Inside a moulded mains socket, earth must pass from a bronze strip at the front to a wire at the back, through three plastic walls.
- Datum: the strip's back face, z toward the wire.
- Strip: 0.5 thick, hole 2.6. The joint must not depend on plastic staying tight.
- In front of the strip there is 1.3 mm before the plug's face.
- Holes behind it: 4.1 in the first wall, 4.3 in the second, 3.97 in the last, which ends at z 13.2. Hot PVC is later packed behind that wall at 15 MPa and must not get through.
- The wire has a stranded 1.5 mm² conductor and is joined behind the last wall.
- It carries fault current, and 16 A in tests.
- 100,000 are needed a year.

A turned pin would waste brass, so I cold head this one from C260 wire, which is ductile enough to be set again at assembly. It is nickel plated.

The 2.6 neck passes the strip and is headed to 4.4, so the strip is clamped between head and shoulder, metal on metal. The shoulder is a ring 0.7 wide. The head stands 0.8 above the strip and stays 0.5 below the plug's face.

The body is 4.0 across: free in the first two walls, and 0.03 tight in the last, which shuts out the melt. That strains the plastic by 0.03 / 3.97, or 0.8%.

Behind the wall it tapers to 3.2 and ends at z 19.5 in a closed crimp barrel, 1.9 in bore and 5 deep. The barrel's wall leaves 5.2 mm² of brass, and the neck 5.3. C260 conducts only 28% as well as copper, so each counts as about 1.5 mm² of copper, level with the wire. That is enough: at 16 A the pin makes no more heat per millimetre than the wire, and in a fault it warms about a third as much, as its section is 3.5 times as large (3.6 / 3.5² = 0.3).

The part in OpenSCAD (millimetres):

```openscad
// Rivet. As set: the earth strip is clamped between head and shoulder, metal on metal, and the neck fills its hole.

$fn = 96;

// a closed crimp barrel for 1.5 mm2
BARREL_D = 3.2;
BARREL_BORE = 1.9;
CRIMP_L = 5;
GROOVE_Z = 19.3;
EARTH_T = 0.5;
RIVET_HOLE = 2.6;
RIVET_HEAD = 4.4;
RIVET_K = 0.8;
RIVET_RIM = 0.2;
// the rivet's body behind the strip
RIVET_D = 4;
RIVET_L = 19.5;
SHUTTER_Z = 26.65;
FLOAT = 1.15;
CARRIER_T = 2.2;
CAP_T = 2.5;
CARRIER_Z = SHUTTER_Z + FLOAT;
CAP_Z = CARRIER_Z + CARRIER_T;

// [r, z] round a closed crimp barrel and back to the axis; the crimp's indent is left off.
function barrel(end) = [
    [BARREL_D / 2, end],
    [BARREL_BORE / 2, end],
    [BARREL_BORE / 2, end - CRIMP_L],
    [0, end - CRIMP_L]
];

// [r, z] from the shoulder, at z = 0, through the three plastic walls to the barrel for the earth wire.
function rivet_body() = [
    [RIVET_D / 2, 0],
    [RIVET_D / 2, CAP_Z + CAP_T - GROOVE_Z],
    [BARREL_D / 2, RIVET_L - CRIMP_L],
    each barrel(RIVET_L)
];

neck = RIVET_HOLE / 2;
head = RIVET_HEAD / 2;
crown = [0, -EARTH_T - RIVET_K];
rim = [head, -EARTH_T - RIVET_RIM];

// the domed head is a sphere centred on the axis
rise = rim[1] - crown[1];
dome_r = (head^2 + rise^2) / (2 * rise);
dome_angle = 2 * atan2(rise, head);
dome_steps = 16;
dome = [
    for (i = [0 : dome_steps - 1])
        let (a = dome_angle * i / dome_steps)
            [dome_r * sin(a), crown[1] + dome_r * (1 - cos(a))]
];

rotate_extrude()
    polygon([
        each dome,
        rim,
        [head, -EARTH_T],
        [neck, -EARTH_T],
        [neck, 0],
        each rivet_body()
    ]);
```
